Please design a robot's forearm that carries two motors and a 22 mm cable hose inside. x runs along its roll axis from the elbow, y left, z up.

- Root: steel spindle, spigot 109.92, end x 214, bore 62; eight M6 on 85 from 22.5°, 5 mm dowels on 85 at 0° and 180°. The fixed elbow ends at x 208.
- Wrist: face x 610; M6 at y −79 and −36, z ±59; dowels y −57, z ±58; M8 at y −121, z 3.
- Motors: 56 square, up to 132 long, centres (y −70.2, z 28.5) and (−75.7, −28.5), on an 8 mm plate ending at x 566; M5 at (−73, 0), (−40, ±34), dowels (−40, ±16). They must come out sideways.
- Gears, 38 across, at (−101.5, 25) and (−106.5, −22), run in oil between plate and wrist.

Bending peaks at 1,250 N·m at the root, 390 at the wrist. Yearly: 3,000.

Mass out here loads every joint behind it, so the forearm is aluminium A356, cast in a gravity die round a sand core and aged to T6. Walls are about 10 mm at top and bottom and 6 elsewhere; where the gear pocket is milled out, they thin to 3.

The motors set its height: side by side they span 113 mm. The room is 116 and the outside 136. They go in through an opening in the right side, from x 353 to 566, with a flat seat for a cover.

A 6 mm bulkhead, 4.5 behind the shaft nuts and 3 in the gear pocket's two outer corners, is closed by the motor plate and keeps the gear oil away from motors and hose. The dowel holes for plate and wrist are reamed from the wrist's face in one set-up, so that the gears line up. The hose runs beside the motors and leaves through a slanted mouth; a cast bar inside takes the wires' tie.

The root face stands at x 211, 3 mm clear of the elbow. One dowel has a round hole and the other a slot, so they don't fight each other. They place the forearm; the pilot is bored to 110.05, 0.13 mm wider than the spigot, so it doesn't fight them.

The model, in CadQuery:

```python
"""Forearm."""

import math
import cadquery as cq

CENTRE = (0, 0)
DRAFT = math.tan(math.radians(1.2))
STOCK = 3  # on cast faces that are machined
WIDE = 0.1  # more play in a large pilot that centres no gear; the spindle's bore takes half of it
SLOT_PLAY = (1.5, 0.03)  # of a pin in its slot, along it and across it
LEAD_IN = 0.5
PITCH = {4: 0.7, 6: 1, 10: 1}
TIP = 0.18  # the drill's point, per mm of its size


def spot(axis, at, u=0, v=0):
    """The point at that place along an axis; u and v are the other two coordinates, in the order x, y, z."""
    return cq.Vector(*{"X": (at, u, v), "Y": (u, at, v), "Z": (u, v, at)}[axis[-1]])


def sign(way):
    return 1 if way[0] == "+" else -1


def on(way, at, point=CENTRE):
    """A place whose z points that way."""
    return cq.Location(cq.Plane(spot(way, at, *point), (0, 1, 0) if way[1] == "X" else (1, 0, 0), spot(way, sign(way))))


def circle_of(count, diameter, start=0):
    angles = [math.radians(start + 360 * k / count) for k in range(count)]
    return [(diameter / 2 * math.cos(a), diameter / 2 * math.sin(a)) for a in angles]


def shifted(points, by):
    return [(u + by[0], v + by[1], *r) for u, v, *r in points]


def oblong(u0, u1, v0, v1, radius=0):
    return [(u0, v0, radius), (u1, v0, radius), (u1, v1, radius), (u0, v1, radius)]


def mirrored(points):
    """The points, and then their images on the other side of v = 0."""
    return [*points, *((u, -v, *r) for u, v, *r in reversed(points))]


def corners(points, inset=0):
    """Corners (u, v, radius) moved inward by inset: one point for a sharp corner, three along the arc of a round one."""
    flat = [complex(*p[:2]) for p in points]
    hand = math.copysign(1, sum((a.conjugate() * b).imag for a, b in zip(flat, flat[1:] + flat[:1])))
    found = []
    for before, here, after, point in zip(flat[-1:] + flat[:-1], flat, flat[1:] + flat[:1], points):
        come, go = (here - before) / abs(here - before), (after - here) / abs(after - here)
        turn = math.atan2((go / come).imag, (go / come).real)
        left, side = 1j * (come + go) / abs(come + go), math.copysign(1, turn)
        here += left * hand * inset / math.cos(turn / 2)
        radius = max(point[2] - inset * hand * side, 0.5) if point[2:] and point[2] else 0
        reach = radius * abs(math.tan(turn / 2))
        arc = [here - come * reach, here + left * side * radius * (1 / math.cos(turn / 2) - 1), here + go * reach] if radius else [here]
        found.append([(p.real, p.imag) for p in arc])
    return found


def outline(axis, at, points, inset=0):
    """A wire of lines and corner radii, square to an axis."""
    arcs = [[spot(axis, at, *p) for p in arc] for arc in corners(points, inset)]
    edges = []
    for arc, following in zip(arcs, arcs[1:] + arcs[:1]):
        if len(arc) == 3:
            edges.append(cq.Edge.makeThreePointArc(*arc))
        edges.append(cq.Edge.makeLine(arc[-1], following[0]))
    return cq.Wire.assembleEdges(edges)


def pad(axis, points, start, end, inset=0):
    """Extrudes an outline along an axis."""
    return cq.Solid.extrudeLinear(outline(axis, start, points, inset), [], spot(axis, end - start))


def lofted(wires):
    return cq.Workplane(obj=cq.Solid.makeLoft(wires, True)).clean()


def drafted(axis, points, parting, *stations):
    """Lofts an outline with draft away from the parting. A station is a place, or (place, further inset) at a bevelled edge."""
    rows = [s if isinstance(s, tuple) else (s, 0) for s in stations]
    return lofted([outline(axis, at, points, more + abs(at - parting) * DRAFT) for at, more in rows])


def turned(way, points, top, section):
    """Revolves a half section of corners (diameter, height), once at each point."""
    tool = (
        cq.Workplane("XZ")
        .polyline([(0, 0)] + [(d / 2, z) for d, z in section])
        .close()
        .revolve(360, (0, 0, 0), (0, 1, 0))
        .val()
    )
    return [tool.moved(on(way, top, point)) for point in points]


def flat(way, points, top, floor):
    """A face or pocket within an outline."""
    return [pad(way, points, floor, top)]


def bore(way, points, d, top, floor, lead_in=0):
    depth = abs(top - floor)
    mouth = [(d + 2 * lead_in, 0), (d, -lead_in)] if lead_in else [(d, 0)]
    return turned(way, points, top, [*mouth, (d, -depth), (0, -depth)])


def holes(way, points, d, top, floor):
    depth = abs(top - floor)
    return turned(way, points, top, [(d, 0), (d, -depth), (0, -depth - TIP * d)])


def taps(way, points, d, top, floor):
    depth = abs(top - floor)
    core, deep = d - PITCH[d], depth + 2 * PITCH[d]
    return turned(way, points, top, [(d, 0), (d, -depth), (core, -depth), (core, -deep), (0, -deep - TIP * core)])


def dowel_floor(way, face):
    return face - sign(way) * (DOWEL[1] / 2 + 1.5)


def dowel_holes(way, points, face):
    """Reamed for half of a dowel."""
    return holes(way, points, DOWEL[0], face, dowel_floor(way, face))


def dowel_slot(way, centre, face):
    along, across = ((DOWEL[0] + play) / 2 for play in SLOT_PLAY)
    return flat(way, shifted(oblong(-along, along, -across, across, 2), centre), face, dowel_floor(way, face))


def port(way, points, face, through, sunk=6):
    """A spot-faced M10x1 hole for a plug."""
    out = sign(way)
    return [*bore(way, points, 16, face + sunk * out, face), *taps(way, points, 10, face, face - 12 * out),
            *holes(way, points, 6, face - 12 * out, through)]


NECK_X, WRIST_X, FORE_HALF, CROWN_Y = 211, 610, 68, -133
HATCH_Y, HATCH = -92, (345, 566)  # the seat of the side cover, and its ends
CROWN = [(-103, FORE_HALF, 7), (-118, 55, 30), (CROWN_Y + 1, 27, 50)]
NECK = [(66, 27, 6), (22, FORE_HALF, 6), (-25, FORE_HALF, 7), (-47, 50, 30), (-65, 26, 20)]
FORE_ROWS = [(NECK_X - STOCK, NECK), (252, NECK), (338, [(64, 25, 6), (16, FORE_HALF, 6), (-96, FORE_HALF, 7), (-106, 54, 30), (-114, 23, 40)]),
             (396, [(62, 24, 6), (13, FORE_HALF, 6), *CROWN]), (WRIST_X + STOCK, [(56, 20, 6), (0, FORE_HALF, 6), *CROWN])]


def fore_section(x, side, inset=0):
    """Ridged at the parting, z = 0, for draft."""
    return outline("X", x, [(side[0][0] + 1, 0, 0), *side, (side[-1][0] - 1, 0, 0), *mirrored(side)[len(side):]], inset)


SPUR_PINION = (1, 27)  # module, teeth
SPUR_WHEEL = (1, 36)
J4_SEAL = (110, 130, 8)  # bore, outside, width
DOWEL = (5, 12)


def apart(a, b):
    return a[0] * (a[1] + b[1]) / 2


SPINDLE_END = 214
SPINDLE_SCREWS = circle_of(8, 85, 22.5)
SPINDLE_DOWELS = circle_of(2, 85)
WRIST_SHAFTS, MOTOR_Z = [(-101.5, 25), (-106.5, -22)], 28.5
WRIST_MOTORS = [(y + math.sqrt(apart(SPUR_PINION, SPUR_WHEEL) ** 2 - (MOTOR_Z - abs(z)) ** 2), math.copysign(MOTOR_Z, z)) for y, z in WRIST_SHAFTS]

FORE_WALL, FORE_ROOM, TIE_BAR = 6, 58, (376, -34)  # the wrist motors' wires are tied to a cast bar
HATCH_SCREWS = mirrored([(x, 63.3) for x in (362, 425, 488, 551)])
WRIST_SCREWS, WRIST_DOWELS = mirrored([(-79, 59), (-36, 59)]), mirrored([(-57, 58)])
FORE_PLATE_SCREWS, FORE_PLATE_DOWELS = [(-73, 0), *mirrored([(-40, 34)])], mirrored([(-40, 16)])
CROWN_SCREW = (-121, 3)  # the wrist's fifth screw goes in from under the side cover, through a rib between the two spur wheels
GEAR_POCKET = [(-53, 47, 9), (-86, 47, 4), (-101, 60, 9), (-123, 35, 14), (-123, 18, 9), (-113.5, 6, 4), (-113.5, -1.5, 4), (-127, -12, 9),
               (-127, -32, 14), (-106, -57, 9), (-88, -47, 4), (-53, -47, 9)]
GEAR_FLOOR = HATCH[1] + 6
NUT_ROOM = (22, 1.5)  # in that floor, behind each pinion shaft, which its shim moves to and fro
PAD_HOLES = [(x, y) for x in (473, 554) for y in (-62, -17)]
FORE_PLUG, PINION_HOLE = (596, -64), 30
FOREARM_CUTS = [
    # root face
    *flat("-X", oblong(-100, 100, -100, 100, 26), NECK_X - STOCK, NECK_X),
    # spindle pilot, screws and dowels
    *bore("-X", [CENTRE], J4_SEAL[0] + WIDE / 2, NECK_X, SPINDLE_END, LEAD_IN),
    *taps("-X", SPINDLE_SCREWS, 6, SPINDLE_END, SPINDLE_END + 17),
    *dowel_holes("-X", SPINDLE_DOWELS[:1], SPINDLE_END),
    *dowel_slot("-X", SPINDLE_DOWELS[1], SPINDLE_END),
    # J4 zero notch, one of a pair across a joint: at that axis's zero a 5 mm gauge lies in both
    *flat("-X", oblong(-2.5, 2.5, FORE_HALF - 3, FORE_HALF - 3 + 14, 2), NECK_X, NECK_X + 8),
    # wrist face
    *flat("+X", oblong(-165, 10, -100, 100, 26), WRIST_X + STOCK, WRIST_X),
    # gear pocket, pinion holes and room for the shaft nuts
    *flat("+X", GEAR_POCKET, WRIST_X, GEAR_FLOOR),
    *bore("+X", WRIST_MOTORS, PINION_HOLE, GEAR_FLOOR, HATCH[1] - 4),
    *bore("+X", WRIST_SHAFTS, NUT_ROOM[0], GEAR_FLOOR, GEAR_FLOOR - NUT_ROOM[1]),
    # heads of the plate screws, motor plate screws and dowels
    *bore("+X", FORE_PLATE_SCREWS[1:], 10, WRIST_X, GEAR_FLOOR),
    *holes("+X", FORE_PLATE_SCREWS, 5.5, GEAR_FLOOR, HATCH[1] - 4),
    *holes("+X", FORE_PLATE_DOWELS, DOWEL[0], WRIST_X, HATCH[1] - 4),
    # crown screw, wrist screws and dowels
    *holes("+X", [CROWN_SCREW], 9, WRIST_X, HATCH[1] - 1),
    *taps("+X", WRIST_SCREWS, 6, WRIST_X, WRIST_X - 16),
    *holes("+X", WRIST_DOWELS, 5, WRIST_X, WRIST_X - 7),
    # cover seat, motor plate seat and cover screws
    *flat("-Y", oblong(*HATCH, -85, 85, 11), CROWN_Y - 1, HATCH_Y),
    *flat("-Y", oblong(HATCH[1] - 24, HATCH[1], -57.5, 57.5, 10.5), HATCH_Y, -29),
    *taps("-Y", HATCH_SCREWS, 4, HATCH_Y, HATCH_Y + 9.5),
    # equipment faces and holes
    *[tool for way, side in (("+Z", 1), ("-Z", -1)) for tool in (
        *flat(way, oblong(465, 562, -70, -9, 6.5), side * (FORE_HALF + 1), side * (FORE_HALF - 1)),
        *taps(way, PAD_HOLES, 6, side * (FORE_HALF - 1), side * (FORE_ROOM - 2.5)))],
    # oil filler
    *port("+Z", [FORE_PLUG], FORE_HALF - 3, 44)]


def forearm_outside():
    return (
        lofted([fore_section(*row) for row in FORE_ROWS])
        .cut(drafted("Z", [(574, 80), (598, -24, 6), (640, -24), (640, 80)], 0, (-80, -3.4), 0, (80, -3.4)))  # slanted mouth of the hose channel
        .intersect(drafted("Z", oblong(NECK_X - STOCK + 0.1, WRIST_X + STOCK - 0.1, -150, 90), 0, -70, 0, 70))
        .cut(pad("Z", oblong(HATCH[0] + STOCK, HATCH[1] - STOCK, -150, HATCH_Y - STOCK), -80, 80))
    )


def forearm_room():
    return (
        lofted([fore_section(x, [(y, z, r + 3) for y, z, r in side], FORE_WALL) for x, side in FORE_ROWS])
        .intersect(pad("Y", oblong(238, 620, -FORE_ROOM, FORE_ROOM, 5), -140, 80))
    )


def forearm_core():
    core = (
        forearm_room()
        .union(pad("Y", oblong(HATCH[0] + 8, HATCH[1] - STOCK, -FORE_ROOM, FORE_ROOM), -80, -140))
        .cut(pad("Z", oblong(HATCH[1] + STOCK, 640, -150, -28), -70, 70))
        .cut(pad("Z", oblong(HATCH[1] - STOCK, 600, -150, -30), -48, 48))
        .union(cq.Workplane("YZ", origin=(NECK_X - 6, 0, 0)).circle(62 / 2).extrude(245 - (NECK_X - 6)))
        .cut(pad("Z", shifted(oblong(-13, 13, -3, 3, 2), TIE_BAR), -70, 70))
    )
    for side in (-1, 1):
        core = core.union(pad("Y", oblong(TIE_BAR[0] - 6, TIE_BAR[0] + 6, side * 4, side * 13, 3), TIE_BAR[1] - 4, TIE_BAR[1] + 4))
    return core


casting = (
    forearm_outside()
    .cut(forearm_core())
    .cut(pad("X", GEAR_POCKET, GEAR_FLOOR + STOCK, GEAR_FLOOR + STOCK + 50, STOCK))
)

part = casting
for tool in FOREARM_CUTS:
    part = part.cut(cq.Workplane(obj=tool), clean=False)

result = part
```
